Inside a pole-mounted circuit breaker, two fixed posts stand on a steel plate. One holds the end of the opening spring. The other ends the swing of the hand-charging lever. One design has to serve both places.

- Plate: 4 mm thick, with an 8.2 mm hole, reachable from both sides. Heights count from its front face.
- Spring: a hook of 4.5 mm wire, centred 35 mm high, pulls 290 to 670 N sideways and must not wander.
- Lever: its 6 mm sector runs from 24 to 30 mm high, and the post stands in its curved slot, 12.3 mm wide. Both slot ends strike the post, with up to 525 N.
- Anything wider than the slot must stay below 24 mm, and anything wider than 17 mm below 15 mm, where the lever's pawl swings past.
- 10,000 operations at −40 to 40 °C, in damp air and without service.
- 2,400 posts a year.

The spring sets the strength: 670 N × 35 mm = 23.5 N m tries to tip the post off its plate. I turn it from 20 mm hexagon bar in C45 and leave the hexagon as a foot. Zinc plating keeps the damp off the steel. The foot's edge is 10 mm from the axis, so the M8 thread takes 23.5 N m / 10 mm = 2.3 kN, or 64 N/mm². The hexagon also takes the spanner, and 11 mm of thread behind the plate takes a locking nut.

The foot is 14 mm high, which stays under the sector and its pawl and leaves only 21 mm of shank to bend: 670 N × 21 mm gives 83 N/mm² at 12 mm diameter. That diameter also fits the slot with 0.3 mm of play.

The hook lies in a groove 5 mm wide with a 7.5 mm neck, so half the wire is sunk and can't slide off. The groove begins at 32.5 mm, so the sector strikes the full shank. The head is 12 mm too, and passes through the slot.

CAD program (build123d, mm):

```python
"""Anchor post. One takes the opening spring's hook, one stops the charging sector."""

import math
from build123d import *

LEAD_IN = 0.5
OPENING_SPRING = (4.5, 30, 20, 141)
PLATE_T = 4
PLATE_IN = 35
PLATE_OUT = PLATE_IN + PLATE_T
SPRING_Y = -74
POST_D = 12
ANCHOR_NECK_D = 7.5
STUD_THREAD = 8
STUD_THREAD_REACH = 15
ANCHOR_HEX = (20, 14)


def corners_of(sketch, points):
    return [vertex for vertex in sketch.vertices() if any(math.dist((vertex.X, vertex.Y), point) < 0.001 for point in points)]


def outline(*corners, plane=Plane.XY):
    """A face through the corners; a third number rounds that corner."""
    with BuildSketch(plane) as sketch:
        Polygon(*[corner[:2] for corner in corners], align=None)
        for radius in sorted({corner[2] for corner in corners if len(corner) > 2}):
            fillet(corners_of(sketch, [corner[:2] for corner in corners if corner[2:] == (radius,)]), radius)
    return sketch.sketch


def profile(*corners):
    """Half a section, as (radius, z), to revolve about z."""
    return outline(*corners, plane=Plane.XZ)


def stepped(start, *steps):
    """Half section of a shaft from z = start; each step is (diameter, z of its end), and may add a radius for its corners. Both ends are chamfered."""
    corners, z = [], start
    for d, end, *radius in steps:
        corners += [(d / 2, z, *radius), (d / 2, end, *radius)]
        z = end
    first, last = corners[0][0], corners[-1][0]
    return profile((0, start), (first - LEAD_IN, start), (first, start + LEAD_IN), *corners[1:-1],
                   (last, z - LEAD_IN), (last - LEAD_IN, z), (0, z))


def hook_groove(z):
    """The last steps of a post that takes the opening spring's hook at z."""
    wire = OPENING_SPRING[0]
    return (POST_D, z - wire / 2 - 0.25), (ANCHOR_NECK_D, z + wire / 2 + 0.25), (POST_D, z + 7)


def hexagon(flats):
    with BuildSketch() as sketch:
        RegularPolygon(flats / 2, 6, major_radius=False)
    return sketch.sketch


with BuildPart() as post:
    revolve(stepped(-STUD_THREAD_REACH, (STUD_THREAD, 0), *hook_groove(-SPRING_Y - PLATE_OUT)), Axis.Z)
    extrude(hexagon(ANCHOR_HEX[0]), ANCHOR_HEX[1])

result = post.part
```
